A foundry robot of about 1.7 t stands on this plate, which is welded to the flat steel top of a pedestal, 900 mm square with a 600 mm hole in the middle, and which sees an overturning moment of 30 kNm when the robot brakes. Measured from the swing axis, the robot's foot is a flat face about 780 by 745 mm with cropped corners; eight M24 × 130 bolts of class 8.8 hold it on an 800 mm circle, at 37.5 and 52.5 degrees in each quadrant, with their heads seated 88 mm above the plate, and two 20 mm dowels, 45 mm long, stand 20 mm out of the plate on the same circle at 45 and 225 degrees. A cable tray 500 mm across must pass up through the middle into the foot, and we need 400 plates a year.

The plate has to be welded below and hold threads above, so it is S235, which welds and taps well. The bolts reach 130 − 88 = 42 mm into it. At 45 mm thick it takes all of that, 1.75 diameters of thread, and no nuts are needed inside the pedestal. The worst bolt sees 2 × 30 / (8 × 0.4) = 19 kN from the overturning moment.

The outline is 798 × 770 mm with cropped corners. On its four long sides it stands 8 to 13 mm beyond the robot's foot, and it leaves 50 mm or more of pedestal for the weld. A 520 mm opening clears the tray by 10 mm all round and still leaves 140 mm from its edge to the bolt circle.

Plasma cuts this thickness without tooling. The threads and the dowel holes, which are reamed, go right through, so chips fall out. The upper outer edge has a 1.5 mm chamfer.

The part in OpenSCAD (millimetres):

```openscad
// Sole plate. Its underside lies on z = 0 and its top on z = 45; the swing axis is z.

$fn = 96;
eps = 0.01;

SOLE_THICK = 45;

ANCHOR_CIRCLE = 800;  // eight M24 at 37.5 and 52.5 degrees
ANCHOR_CORNERS = [45, 135, 225, 315];
BASE_DOWEL = 20;  // the base takes one in a hole and one in a slot
ANCHOR_BOLT = 24;
SOLE_CHAMFER = 1.5;  // round its upper edge
SOLE_HALF = [[-400, -275], [-285, -385], [280, -385], [398, -265]];
SOLE = mirrored(SOLE_HALF);
SOLE_ROUND = 10;
SOLE_OPENING = 520;

// An outline that is symmetric about its first axis, from the corners below it.
function mirrored(half) =
    concat(half, [for (k = [len(half) - 1 : -1 : 0]) [half[k][0], -half[k][1]]]);

module outline(inset = 0) {
    offset(r = SOLE_ROUND - inset)
        offset(delta = -SOLE_ROUND)
            polygon(SOLE);
}

// The flat piece on z = 0, chamfered round its upper edge.
module plate() {
    hull() {
        linear_extrude(SOLE_THICK - SOLE_CHAMFER) outline();
        linear_extrude(SOLE_THICK) outline(SOLE_CHAMFER);
    }
}

module hole(d) {
    translate([0, 0, -eps])
        cylinder(d = d, h = SOLE_THICK + 2 * eps);
}

// Holes round the swing axis, at the given angles.
module ring(radius, angles, d) {
    for (a = angles)
        rotate([0, 0, a])
            translate([radius, 0, 0])
                hole(d);
}

difference() {
    plate();
    hole(SOLE_OPENING, $fn = 360);
    ring(ANCHOR_CIRCLE / 2, [for (q = [0, 90, 180, 270], a = [37.5, 52.5]) q + a], ANCHOR_BOLT);
    ring(ANCHOR_CIRCLE / 2, [ANCHOR_CORNERS[0], ANCHOR_CORNERS[2]], BASE_DOWEL);
}
```
